Inside a camera head, a tilting shaft needs end stops and a zero mark.

Datum: the shaft's axis, in the plane of its stop pin.

- A 4 mm steel pin stands out of the shaft's collar, which is 39 mm across and 12 mm long, to 33 mm radius. It points straight down when the cameras are level.
- It must be stopped when it points 45° rearward of down, and when it points level forward, by 8 mm rubber pads, 3 mm thick, at 27 mm radius.
- A slotted optical switch must see the pin at level: foot 12 × 26 mm, 10 mm high, slot 7 mm deep, two M3 screws 19 mm apart fore and aft.
- The head's floor lies 84 mm below the axis and is 6 mm thick, with M4 threads 20 mm ahead of and behind it, reached only from above.
- The drive slips at 5 N m, so a pad takes up to 185 N.

Dry and warm inside. One per robot, 200 robots a year.

Three things must sit correctly round one pin: two pads and the switch. A single piece fixes them to each other, and printing in PA12 makes its hooked shape without tooling.

It is a 14 mm thick profile standing on the floor, with a window through its foot. The switch sits on a flat 37 mm below the axis, so its slot's bottom passes 1 mm under the pin's tip. Holes under it take heat-set M3 inserts.

An arm rises at each side to a face for one pad. Each face lies 5 mm from the pin's centre line: 3 mm of rubber and the pin's 2 mm radius.

The forward arm ends in a 6 mm shelf over the pin: 185 N × 8 mm / (14 × 6² / 6) = 18 MPa, below half of the nylon's strength.

The outer corner under the rear arm lies 54 mm below the axis, so that the arm is 10.2 mm thick where it leaves the flat: 185 N × 21 mm / (14 × 10.2² / 6) = 16 MPa. With this corner at 44 mm the root would be only 6.2 mm thick: 185 N × 19 mm / (14 × 6.2² / 6) = 39 MPa, about four fifths of the nylon's 48 MPa.

Two M4 × 50 screws hold it from above. The driver's way to the rear one cuts away about half of the rear pad's backing, so that stop is to be tested. The rear pad itself lies across this way: it is stuck on only when the screw is tight, and peeled off to take the cradle out.

The model, in FreeCAD:

```python
"""Stop cradle."""

from math import cos, radians, sin
import FreeCAD as App
import Part
from FreeCAD import Vector

CLEAR = {2: 2.4, 3: 3.4, 4: 4.5, 5: 5.5, 6: 6.6, 8: 9}  # ISO 273 medium
HEAD_FLOOR = -84
STOP_X = -56
TILT_RANGE = (-45, 90)
SENSOR_SCREW_PITCH = 19


def prism(corners):
    """A solid through corners (y, z), from x = -7 to x = 7."""
    points = [Vector(-7, y, z) for y, z in corners]
    return Part.Face(Part.makePolygon(points + points[:1])).extrude(Vector(14, 0, 0))


def holes(z, d, depth, spots):
    """Cylinders that go down from z."""
    return [Part.makeCylinder(d / 2, depth, Vector(x, y, z - depth)) for x, y in spots]


CRADLE_SCREWS = [(STOP_X, -20), (STOP_X, 20)]
STOP_SENSOR_Z = -37


def stop_pad_planes():
    """Where the rubber pads are stuck: the collar's pin meets them at the ends of the tilt."""
    planes = []
    for angle, side in zip(TILT_RANGE, (-1, 1)):
        out = Vector(0, -sin(radians(angle)), -cos(radians(angle)))
        on = Vector(0, -cos(radians(angle)), sin(radians(angle))) * side
        planes.append((out * 27 + on * 5, out, on))
    return planes


p = prism([(-26, HEAD_FLOOR), (26, HEAD_FLOOR), (26, -54), (41, -28), (41, -16), (31, -16), (30, -24), (24, -31), (24, STOP_SENSOR_Z), (-26, STOP_SENSOR_Z), (-35, -20),
           (-35, 11), (-45, 11), (-50, -26), (-26, -54)])

window = Part.makeBox(14, 26, 30, Vector(-7, -13, -78))
window = window.makeFillet(5, [e for e in window.Edges if e.BoundBox.XLength > 1])
p = p.cut(window)

for origin, out, on in stop_pad_planes():
    low, high = origin - out * 5, origin + out * 11
    pad = prism([(c.y, c.z) for c in (low, high, high + on * 6, low + on * 6)])
    p = p.fuse(pad).removeSplitter()

screws = [(0, y) for _, y in CRADLE_SCREWS]
cuts = holes(STOP_SENSOR_Z, CLEAR[4], 50, screws)
cuts += holes(20, 7.6, 22 - STOP_SENSOR_Z, screws)  # the driver's ways; the rear pad shuts one, and is stuck on when its screw is tight
cuts += holes(STOP_SENSOR_Z, 4, 8, [(0, -SENSOR_SCREW_PITCH / 2), (0, SENSOR_SCREW_PITCH / 2)])
for hole in cuts:
    p = p.cut(hole)

result = p.removeSplitter()
Part.show(result)
```
